- Drives the two jaws of an electric gripper through a rack on each side, so that they move in opposite ways.
- Each jaw must press with 50 N and travel 18.5 mm in under 1 s. A third of the force is lost in the guides.
- Gear motor: 1.1 N m rated, 1.3 N m peak, 35 rpm.
- Its shaft is 6 mm thick and has a key 1.96 mm wide that reaches 3.8 mm from the axis.
- Room: a 17.4 mm bore, 8.5 mm high from the shaft's shoulder to a cover plate.
- The mesh runs in grease. It grips hard at the end of every stroke.
- 1,000 a year.

Force and speed pull the size opposite ways. For 50 N a jaw the pitch radius may be at most 1.1 × 2/3 / (2 × 50) = 7.3 mm. For 18.5 mm in 1 s at 3.67 rad/s it must be at least 5.05 mm. Module 0.8 with 18 teeth gives 7.2 mm, and 18 teeth at 20° need no undercut. The tip circle of 16 mm fits the bore.

The width is 8 mm, which leaves 0.5 mm under the cover. At peak torque each side carries 1.3 / 0.0072 / 2 = 90 N, and a tooth root sees about 90 / (8 × 0.8 × 0.31) = 45 MPa. Wear matters more than strength, so the 42CrMo4 is hardened after hobbing and the bore is ground. The keyway is 2 mm wide and leaves 2.1 mm of metal between its corners and the tooth roots. Teeth are 0.06 mm thinner than nominal, so that the mesh cannot bind.

The part in build123d (millimetres):

```python
"""Pinion."""

import math
from build123d import *

KEYWAY = (4, 2)
TOOTH, TEETH, BACKLASH, PINION_FOOT, PINION_TOP, PINION_BORE = 0.8, 18, 0.06, 85, 93, 6
PITCH_RADIUS = TOOTH * TEETH / 2


def polar(radius, angle):
    return radius * math.cos(math.radians(angle)), radius * math.sin(math.radians(angle))


base, root, tip = PITCH_RADIUS * math.cos(math.radians(20)), PITCH_RADIUS - 1.25 * TOOTH, PITCH_RADIUS + TOOTH
involute = lambda r: math.degrees(math.tan(math.acos(base / r)) - math.acos(base / r))
half = lambda r: 90 / TEETH - math.degrees(BACKLASH / 2 / PITCH_RADIUS) + involute(PITCH_RADIUS) - involute(r)
radii = [base + (tip - base) * k / 4 for k in range(5)]
with BuildSketch() as tooth:
    with BuildLine():
        flanks = [Spline([polar(r, side * half(r)) for r in radii]) for side in (1, -1)]
        Line(flanks[0] @ 1, flanks[1] @ 1)
        Polyline(flanks[0] @ 0, polar(root - 0.2, half(base)), polar(root - 0.2, -half(base)), flanks[1] @ 0)
    make_face()
with BuildPart() as pinion:
    with BuildSketch():
        Circle(root)
        with PolarLocations(0, TEETH):
            add(tooth.sketch)
        Circle(PINION_BORE / 2, mode=Mode.SUBTRACT)
        Rectangle(*KEYWAY, align=(Align.MIN, Align.CENTER), mode=Mode.SUBTRACT)  # DIN 6885 keyway
    extrude(amount=PINION_TOP - PINION_FOOT)

result = pinion.part
```
